- End board of a sliding half-top on a garden table; people also pull and lift the top here.
- Datum: midway between the stiles, above the centres of their mortises, on the worktop surface.
- Two stiles, 25 mm thick, face each other 320 mm apart. Each has a round-ended mortise 77 mm long, 8.2 mm high and 26 mm deep, centred 12.5 mm below the datum.
- Three slats arrive at the inner edge, 50 mm from the datum, centred at -105.75, 0 and 105.75 mm. Their tongues are 69 mm wide and 8 mm thick, centred 11 mm below the surface. The slats' shoulders stop 2.75 mm short of the edge; the tongues enter 18 mm and must stay free to move.
- The frame passes 26 mm below the surface.
- Load: 200 N down in the middle.
- Rain and sun; 4,000 a year.

Oiled acacia, 100 x 25 mm, makes this board level with the stiles above and below and leaves 1 mm over the frame. The load hardly troubles it: 200 x 320 / 4 / 10,417 = 1.5 MPa.

Its ends have tenons 70 x 8 x 25 mm, glued into the stiles. They are cut with the board lying flat, and the cutter runs out into their edges so that the shoulders close.

The inner edge has three round-ended slots, 77 x 8.2 mm and 19 mm deep. They give the dry tongues 1 mm of room at the bottom and a little at the sides, so the rail can swell over them without pushing the slats along. The slots sit 1.5 mm above mid-thickness, because the slats must finish flush with the top. That leaves 6.9 mm of wood over them and 9.9 mm under. Between neighbouring slots 28.75 mm stays solid.

CAD program (OpenSCAD, mm):

```openscad
// Top rail. The slats lie toward +y, the worktop surface toward +z; the origin is at mid-thickness, 12.5 mm below the datum.

$fn = 96;

DEPTH = 520;
EASE = 1.5;  // radius on the edges of the wood
FIT = 0.2;  // mortise over tenon
ROOM = 1;  // room under the end of a tenon
TOP_RAIL_TENON = [70, 8, 25];
SLAT_TENON = [70, 8, 18];
RELIEF_R = 3.5;  // the cutter runs out into both edges of a tenon, so that its shoulders close
SLAT_T = 15;
TOP_T = 25;
STILE_W = 100;
TOP_RAIL_W = 100;
TOP_SLAT_W = 103;
PANEL_W = DEPTH - 2 * STILE_W;
TOP_GAP = (PANEL_W - 3 * TOP_SLAT_W) / 4;  // room for wet slats to swell
TOP_SLAT_YS = [for (i = [-1, 0, 1]) i * (TOP_SLAT_W + TOP_GAP)];
SLAT_TENON_Z = (SLAT_TENON[1] - SLAT_T) / 2;  // flush with the slat's underside
SLAT_MORTISE_Z = (TOP_T - SLAT_T) / 2 + SLAT_TENON_Z;
eps = 0.01;

// Length, width and depth; the dry tongues are 1 mm narrower than SLAT_TENON, so the round ends clear their corners.
function mortise_for(tenon) = [tenon[0] + tenon[1] - 1, tenon[1] + FIT, tenon[2] + ROOM];

// Round-ended slots along x, to be cut from the face at y that looks toward +y.
module slots(size, y, points) {
    translate([0, y, 0])
        rotate([90, 0, 0])
            for (p = points)
                translate([p[0], p[1], -eps])
                    linear_extrude(size[2] + eps)
                        hull()
                            for (side = [-1, 1])
                                translate([side * (size[0] - size[1]) / 2, 0])
                                    circle(d = size[1]);
}

// Moulded stock along x, with eased edges.
module board(length, width, height) {
    rotate([90, 0, 90])
        linear_extrude(length, center = true)
            offset(r = EASE)
                square([width - 2 * EASE, height - 2 * EASE], center = true);
}

// A board with a tenon beyond each end.
module tenoned(length, width, height, tenon) {
    wide = tenon[0];
    thick = tenon[1];
    long = tenon[2];
    shoulder = length / 2;
    edge = wide / 2;

    board(length, width, height);
    linear_extrude(thick, center = true)
        difference() {
            square([length + 2 * long, wide], center = true);
            for (x = [-1, 1], y = [-1, 1])
                translate([x * (shoulder + RELIEF_R), y * edge])
                    circle(r = RELIEF_R);
        }
}

module rail() {
    difference() {
        tenoned(PANEL_W, TOP_RAIL_W, TOP_T, TOP_RAIL_TENON);
        slots(mortise_for(SLAT_TENON), TOP_RAIL_W / 2, [for (y = TOP_SLAT_YS) [y, SLAT_MORTISE_Z]]);
    }
}

rail();
```
